A motor-driven arm must trip a limit switch at each end of its swing, 90° above level and 70° below. Design the piece on its shaft that does this. Datum: shaft axis and the machine's centre plane. The shaft is 20 mm across, with two flats 14 apart facing up and down when the arm is level. Free length on it runs from 30 to 40 mm off the centre plane, between a fixed gear case and the arm's hub. The switches' 2 mm plungers lie 26 from the axis and 33.2 from the plane. At each end of the swing, the free plunger tip is 10.4 mm to one side of the line opposite the arm, and wants pressing in by 0.6. Each trip point must be adjustable. Two fixed pins limit the turning radius to 32. Plunger force is a few newtons. 200 a year.

With forces this small, position and adjustment decide the shape. It is a ring 30 mm across and 8 thick, with one finger 12 wide that points away from the arm. Eight millimetres leaves 1 mm each side in the 10 mm space. The finger ends at 31, and its chamfered corners stay inside the 32 mm circle.

One M3 thread runs right through the finger, 26 from the axis, and takes a hexagon screw from each side. Each head is set to stand 11 mm from the finger's middle, which presses its plunger the wanted 0.6, and a thin nut locks it. One millimetre of screw moves the trip point by about 2°.

An M4 set screw through the ring bears on the shaft's upper flat, so the angle can't slip. The piece is milled from 6061 plate, and both threads are tapped in a jig because they set the angle between finger and flat.

The model, in build123d:

```python
"""Cam, about the shaft's axis, which is z. Its face at z = 0 lies beside the gear case, 31 from the centre plane.

The finger points to +x, and +y is up when the arm is level. The M3 thread runs 34.2 from the
centre plane, 1 beyond the plungers; the screws' heads, 5.5 across, still cover them.
"""

from build123d import *

SHAFT_D = 20
CAM_T, CAM_D, CAM_FINGER, CAM_REACH = 8, 30, 12, 31
TRIP_Z = 3.2
SWITCH_R = 26
UP = (0, 0, 1)
FAR = (0, 1, 0)
HANGING = (Align.CENTER, Align.CENTER, Align.MAX)


def at(point, way=UP, across=None):
    """A place whose z axis points that way."""
    return Location(Plane(point, x_dir=across or ((0, 1, 0) if abs(way[0]) == 1 else Vector(way).cross(Vector(UP)) if abs(way[0]) > 0 else (1, 0, 0)), z_dir=way))


with BuildPart() as cam:
    with BuildSketch() as shape:
        Circle(CAM_D / 2)
        Rectangle(CAM_REACH, CAM_FINGER, align=(Align.MIN, Align.CENTER))
        fillet(shape.vertices().filter_by(lambda v: 0 < v.X < CAM_D / 2), 3.5)
        chamfer(shape.vertices().group_by(Axis.X)[-1], 1.5)
        Circle(SHAFT_D / 2 + 0.05, mode=Mode.SUBTRACT)
    extrude(amount=CAM_T)
    with Locations(at((0, CAM_D / 2, CAM_T / 2), FAR)):
        Cylinder(2, CAM_D / 2, align=HANGING, mode=Mode.SUBTRACT)  # M4
    with Locations(at((SWITCH_R, 0, TRIP_Z), FAR)):
        Hole(1.5)  # M3

result = cam.part
```
